- Job: a stop, set by hand, that ends the outward stroke of an air slide.
- Datum: the front face of the block that carries it, depths measured rearward.
- Block: 9.5 mm thick, threaded M8 x 1 right through.
- Lock nut: M8 x 1, 4 mm thick, on the front face. The bolt must reach right through it at every setting.
- Setting range: the bolt's rear end moves from 9.5 to 14.5 mm deep. It is turned with a key from the front.
- Rear end: carries a urethane tip with a 6.5 mm head. The tip's stem needs a 3.5 mm hole, 2 mm long, with room behind it for a barb 4.4 mm across and 1.5 long.
- Load: 530 N along the bolt at each hard stop.
- Indoors, handled in service. 3,000 a year.

Length comes first: 9.5 mm of block, 4 mm of nut and 5 mm of travel make 18.5 mm, so the bolt is 19 mm long. It is threaded from end to end, since any part of it may stand in the block or the nut.

The rear end has a 3.5 mm hole, 3.7 mm deep, widened to 4.5 mm behind a 2 mm neck so that the barb can spring out. The 0.7 mm end chamfer leaves a flat 6.6 mm across, just enough for the tip's head.

The weakest section is round the barb's room. With a thread core of about 6.8 mm it has 20 mm², so 530 N gives 26 MPa. Plain free-cutting steel is enough, and it turns and threads quickly.

The front end has a broached 4 mm hexagon socket, 4 mm deep, with 1 mm of drilled room below it for chips. Nickel plating keeps the thread from rusting.

The model, in CadQuery:

```python
"""Front adjuster bolt. Origin: the rear end, which carries the tip, not the block's front face; +Z points rearward."""

from math import cos, radians, tan
import cadquery as cq

DRILL_POINT = 140
EDGE = 0.2
KEY_PLAY = 0.05  # of a hexagon socket
BARB_ROOM_D = 4.5
STEM_HOLE_D = 3.5
BARB_L = 1.5
THREAD_CHAMFER = 0.5
BOLT_M, BOLT_SOCKET, BOLT_SOCKET_DEPTH, BOLT_CHAMFER = 8, 4, 4, 0.7
FRONT_BOLT_L = 19
CHIP_ROOM = 1  # under the broached socket
TIP_NECK_L = 2
TIP_HOLE_DEPTH = 3.7


def point_l(d):
    return d / 2 / tan(radians(DRILL_POINT / 2))


length = FRONT_BOLT_L

barb_room = (
    cq.Workplane("XY", origin=(0, 0, -TIP_NECK_L))
    .circle(BARB_ROOM_D / 2)
    .extrude(-BARB_L)
)

drill_depth = BOLT_SOCKET_DEPTH + CHIP_ROOM
socket_drill = (
    cq.Workplane("XZ", origin=(0, 0, -length))
    .polyline([
        (0, 0),
        (BOLT_SOCKET / 2, 0),
        (BOLT_SOCKET / 2, drill_depth),
        (0, drill_depth + point_l(BOLT_SOCKET)),
    ])
    .close()
    .revolve(360, (0, 0, 0), (0, 1, 0))
)

hexagon = (
    cq.Workplane("XY", origin=(0, 0, -length))
    .polygon(6, (BOLT_SOCKET + KEY_PLAY) / cos(radians(30)))
    .extrude(BOLT_SOCKET_DEPTH)
)

result = (
    cq.Workplane("XY")
    .circle(BOLT_M / 2)
    .extrude(-length)
    .faces("<Z or >Z")
    .edges()
    .chamfer(BOLT_CHAMFER)
    .faces(">Z")
    .workplane(origin=(0, 0, 0))
    .cskHole(STEM_HOLE_D, STEM_HOLE_D + 2 * EDGE, 90, TIP_HOLE_DEPTH)
    .cut(barb_room)
    .faces("<Z")
    .workplane(origin=(0, 0, -length))
    .cskHole(BOLT_SOCKET, BOLT_SOCKET + 2 * THREAD_CHAMFER, 90, BOLT_SOCKET_DEPTH)
    .cut(socket_drill)
    .cut(hexagon)
)
```
